Two sprung arms hold a spotlight in an 80 mm ceiling hole, and each needs a fixed hinge mount on the lamp's skirt; that makes 40,000 a year. Measured down from the hinge axis, a flat 10.5 mm wide lies 1.5 mm behind the axis, from about 11.4 mm to a step at 31.4 mm, with an M2.5 tapped hole at 19.9 mm; the hinge pin is 2 mm thick and carries a spring 8.2 mm across on a 15 mm long arbor, whose leg presses on the back of this part from 5.8 to 10.8 mm, and the arm, 17.6 mm wide inside, folds over the outside. When the lamp is pulled out, the hole's edge slides along the part and presses the hinge inward with 25 to 40 N.

The mount needs two eyes with a spring between them and a flat back, which is a channel. At 40,000 a year I stamp it from 0.6 mm DC01 strip in a progressive die and nickel plate it.

It is 17.4 mm wide, so the arm has 0.1 mm of play a side, and the 16.2 mm inside takes the arbor. The web stands on the skirt's step and one screw through a 2.7 mm hole holds it; flat and step keep it from turning. The web ends 5.8 mm below the axis, which lets the spring's leg cross over it to the back.

Above the web only the cheeks carry the hinge. They are 2.5 mm wide under the eyes, because the hole's edge presses there. The eyes are 2.15 mm for a 2 mm pin. At the foot the cheeks end in ramps 3 mm long, so the ceiling's edge slides on instead of catching.

CAD program (CadQuery, mm):

```python
"""Clip bracket."""

import cadquery as cq

FOOT_H = 5
CLIP_SCREW_Z = 16.5
HINGE_Z = 36.4
STRIP, BEND_R, WEB_TOP = 0.6, 0.5, 5.8
BRACKET_BACK = 1.5
EYE_R, EYE_HOLE, WAIST, CHEEK_H, RAMP = 2.1, 2.15, 2.5, 2.3, 3  # the waist is the width of a cheek between its eye and the web
BRACKET_W, BRACKET_L, BRACKET_HOLE = 17.4, HINGE_Z - FOOT_H, 2.7


def cheek(length, back):
    """Side of a clip channel about its eye, from the end of the bend outward; its far end is a ramp for the ceiling's edge."""
    root = STRIP + BEND_R - back
    points = [(root, -length), (CHEEK_H - back, RAMP - length), (root + WAIST, 1.2 - WEB_TOP), (EYE_R, 0),
              (-EYE_R, 0), (-EYE_R, -1), (root, 1.2 - WEB_TOP)]
    return (
        cq.Sketch()
        .polygon(points + points[:1])
        .vertices()
        .filter(lambda v: v.Center().y < -0.5 and abs(v.Center().x - root) > 0.1)
        .fillet(0.8)
        .reset()
        .circle(EYE_R)
        .circle(EYE_HOLE / 2, mode="s")
    )


def channel(width, length, back):
    """Bracket and arm are both a channel with two eyes, open toward +x."""
    bend = STRIP + BEND_R
    height = length - WEB_TOP
    base = cq.Workplane("XY", origin=(2 * bend - back, 0, -length))
    outer = base.rect(4 * bend, width).extrude(height).edges("|Z").fillet(bend)
    inner = base.rect(4 * bend - 2 * STRIP, width - 2 * STRIP).extrude(height).edges("|Z").fillet(BEND_R)
    front = (
        cq.Workplane("XY")
        .box(4 * bend, width + 2, height + 2, centered=(False, True, False))
        .translate((bend - back, 0, -length - 1))
    )
    part = outer.cut(inner).cut(front)
    for side in (1, -1):
        part = part.union(
            cq.Workplane("XZ", origin=(0, side * (width - STRIP) / 2, 0))
            .placeSketch(cheek(length, back))
            .extrude(STRIP / 2, both=True)
        )
    return part


screw_hole = (
    cq.Workplane("YZ", origin=(0, 0, CLIP_SCREW_Z - HINGE_Z))
    .circle(BRACKET_HOLE / 2)
    .extrude(2 * BRACKET_BACK, both=True)
)
bracket = channel(BRACKET_W, BRACKET_L, BRACKET_BACK).cut(screw_hole)

result = bracket
```
